Design a 40 litre tank for pesticide that lifts out of a drone's frame; 30,000 a year.

From the ground under the frame's middle, x right, y to the nose:

- Three saddles carry it: z = 606 at (±135, -57) and z = 539 at (0, 289).
- Outlet: 20 mm hole in the floor at (0, -45), z = 232. Two pump straps hang at x = ±80 beside it.
- Filler: 120 mm neck with an eighth-turn, four-start cap, at (-105, 100), rim at 748.
- Flow meter: on the back wall at y = -14, z = 430, 58 mm wide.
- Cable distributor: right flank, y = 20, 70 mm above the floor.

Room: a cross member fills y = -68 to -46, z = 539 to 575, and from z = 513 at its ends, beyond x = ±170. The battery ends at y = -73, from z = 372 to 648. The front frame starts at y = 277, up to z = 508. Cables leave ±150 below a line from z = 597 (y = -40) to 495 (y = 225), folded arms ±225 above. Full thrust is 1.67 g.

The frame leaves a wide space above and a narrow one below, so the tank is a head over a sump. The head is 400 mm wide and rests on the saddles. The sump hangs between the cables, 248 mm wide at its floor and wider toward the top, so it lifts out between them.

The sump's back wall stands at y = -42, just ahead of the cross member. Below the battery it steps back to -76, over the outlet. Straight up, this step would catch 30 mm under the cross member, so the tank is drawn out along a line that leans 8.5° forward: in the 214 mm up to the member the step comes 32 mm ahead, and passes it by 2 mm. The floor falls toward the outlet from the front. A recess in the back wall takes the flow meter. Together this holds about 41 litres.

HDPE resists the chemicals, and moulded HDPE fittings can be welded to it. A closed shape this large is blown in one piece, through the filler neck. Edges are rounded 9 mm so that the wall does not thin too much at the corners.

The wall is 2.5 mm. The liquid stands about 470 mm deep and presses with only about 8 kPa at 1.67 g. The outlet is drilled afterwards.

The model, in CadQuery:

```python
"""Tank."""

import math
import cadquery as cq

PAIR = (1, -1)
REAR, FRONT = -1, 1
DECK = {REAR: 623, FRONT: 508}
MIDDLE_Y = -57
MIDDLE_TOP = 575
TANK_WALL, TANK_R, TANK_TOP, TANK_FLOOR, TANK_HALF, WAIST_HALF, SUMP_HALF, SUMP_TOP = 2.5, 9, 705, 232, 200, 147, 124, 630
CELL_H = 28
FOOT_T = 3
FOOT_EDGE = 12
CELL_FRONT_Y = 289
FILLER, NECK_OD, NECK_Z, NECK_R = (-105, 100), 120, 748, 4
CAP_PITCH = 30
CAP_THREAD = (9, 3)
RECESS_Y, RECESS_HALF = -14, 42
OUTLET_Y = -45
OUTLET_D = 20
METER_Z = 430


def across(points, half):
    """An outline in y and z, extruded to both sides of the middle."""
    return cq.Workplane("YZ", origin=(-half, 0, 0)).polyline(points).close().extrude(2 * half)


def upright(points, half):
    """An outline in x and z, extruded to both sides of y = 0."""
    return cq.Workplane("XZ", origin=(0, half, 0)).polyline(points).close().extrude(2 * half)


def facet_planes(facets):
    """Facets are (point, bearing from the nose, rise of the normal); those that face sideways come in pairs."""
    for (x, y, z), bearing, rise in facets:
        for s in PAIR if bearing % 180 else (1,):
            b, r = math.radians(bearing), math.radians(rise)
            normal = (s * math.sin(b) * math.cos(r), math.cos(b) * math.cos(r), math.sin(r))
            yield cq.Plane(origin=(s * x, y, z), normal=normal)


REAR_SEAT, FRONT_SEAT = MIDDLE_TOP + CELL_H + FOOT_T, DECK[FRONT] + CELL_H + FOOT_T
TANK_BACK, TANK_FRONT = MIDDLE_Y - FOOT_EDGE, CELL_FRONT_Y + FOOT_EDGE
TANK_HEAD = [(TANK_BACK, REAR_SEAT), (-10, REAR_SEAT), (235, FRONT_SEAT), (TANK_FRONT, FRONT_SEAT), (TANK_FRONT, TANK_TOP), (TANK_BACK, TANK_TOP)]
TANK_POCKET = (110, 50, 14)
TANK_HEAD_FACETS = [((TANK_HALF, 0, 675), 90, 45), ((0, TANK_FRONT, 640), 0, 42), ((TANK_HALF, 246, 600), 42, 0)]
TANK_SUMP = [(-42, SUMP_TOP), (-42, 375), (-76, 325), (-76, TANK_FLOOR), (30, TANK_FLOOR), (190, 262), (222, 330), (262, 480), (262, SUMP_TOP)]


def tank_body():
    """A wide head that lies on the saddles, over a sump that hangs between the cables."""
    recess = (
        cq.Workplane("ZX", origin=(0, -80, METER_Z - 13.5))
        .rect(247, 2 * (RECESS_HALF + 12))
        .extrude(RECESS_Y + 80, taper=8)
    )
    sump = (
        across(TANK_SUMP, WAIST_HALF + 10)
        .intersect(upright([(-SUMP_HALF, TANK_FLOOR), (SUMP_HALF, TANK_FLOOR), (WAIST_HALF + 4, SUMP_TOP), (-WAIST_HALF - 4, SUMP_TOP)], 400))
        .cut(recess)
    )

    head = across(TANK_HEAD, TANK_HALF)
    for plane in facet_planes(TANK_HEAD_FACETS):
        head = head.cut(cq.Workplane(plane).rect(1000, 1000).extrude(500))
    head = head.cut(upright([(-16, TANK_TOP - 14), (46, TANK_TOP - 14), (66, TANK_TOP + 1), (-36, TANK_TOP + 1)], 400))

    width, height, depth = TANK_POCKET
    pocket_z = FRONT_SEAT + 18 + height / 2
    pocket = (
        cq.Workplane("XZ", origin=(0, TANK_FRONT, pocket_z))
        .placeSketch(cq.Sketch().rect(width, height).vertices().fillet(14))
        .extrude(depth, taper=15)
    )
    around_pocket = cq.selectors.BoxSelector(
        (-width / 2 - 4, TANK_FRONT - depth - 1, pocket_z - height / 2 - 4),
        (width / 2 + 4, TANK_FRONT + 1, pocket_z + height / 2 + 4),
    )
    return (
        head.union(sump)
        .edges()
        .fillet(TANK_R)
        .cut(pocket)
        .edges(around_pocket)
        .filter(lambda e: abs(e.startPoint().y - e.endPoint().y) < 0.01)
        .fillet(5)
    )


def flared(r, z, flare, foot_r, foot_h):
    """A round plug up to the top of the neck, flared at z into a foot."""
    return (
        cq.Workplane("XZ", origin=(*FILLER, 0))
        .moveTo(0, z - foot_h)
        .lineTo(foot_r, z - foot_h)
        .lineTo(foot_r, z)
        .lineTo(r + flare, z)
        .tangentArcPoint((r, z + flare), relative=False)
        .lineTo(r, NECK_Z)
        .lineTo(0, NECK_Z)
        .close()
        .revolve(360, (0, 0, 0), (0, 1, 0))
    )


def helical(points, angle):
    """An outline in (radius, z), swept along so many degrees of the cap's thread, with its middle on +x."""
    path = cq.Wire.makeHelix(CAP_PITCH, CAP_PITCH * angle / 360, NECK_OD / 2)
    return (
        cq.Workplane("XZ")
        .polyline(points)
        .close()
        .sweep(path, isFrenet=True)
        .translate((0, 0, -CAP_PITCH * angle / 720))
        .rotate((0, 0, 0), (0, 0, 1), -angle / 2)
    )


def tank_neck():
    """Four starts of an eighth-turn thread, which run out before the parting."""
    r, (drop, height) = NECK_OD / 2, CAP_THREAD
    neck = flared(r, TANK_TOP, NECK_R, r + NECK_R + 1, 1)
    ridge = helical([(r - 1, 1.8), (r + height, 0.6), (r + height, -0.6), (r - 1, -1.8)], 76)
    for s in PAIR:
        window = (
            cq.Workplane("XY", origin=(0, 0, -10))
            .polyline([(s * x, y) for x, y in ((14, 15), (15.2, 70), (r - 3.2, 70), (r - 2, 15))])
            .close()
            .extrude(20)
        )
        start = ridge.rotate((0, 0, 0), (0, 0, 1), 90 - 45 * s).intersect(window)
        for turn in (0, 180):
            neck = neck.union(start.rotate((0, 0, 0), (0, 0, 1), turn).translate((*FILLER, NECK_Z - drop)))
    return neck


bore, roof = NECK_OD / 2 - TANK_WALL, TANK_TOP - TANK_WALL
outlet = cq.Workplane("XY", origin=(0, OUTLET_Y, TANK_FLOOR - 1)).circle(OUTLET_D / 2).extrude(TANK_WALL + 2)

result = (
    tank_body()
    .solids()
    .shell(-TANK_WALL)
    .union(tank_neck())
    .cut(flared(bore, roof, NECK_R + TANK_WALL, bore + 7, 3))
    .cut(outlet)
)
```
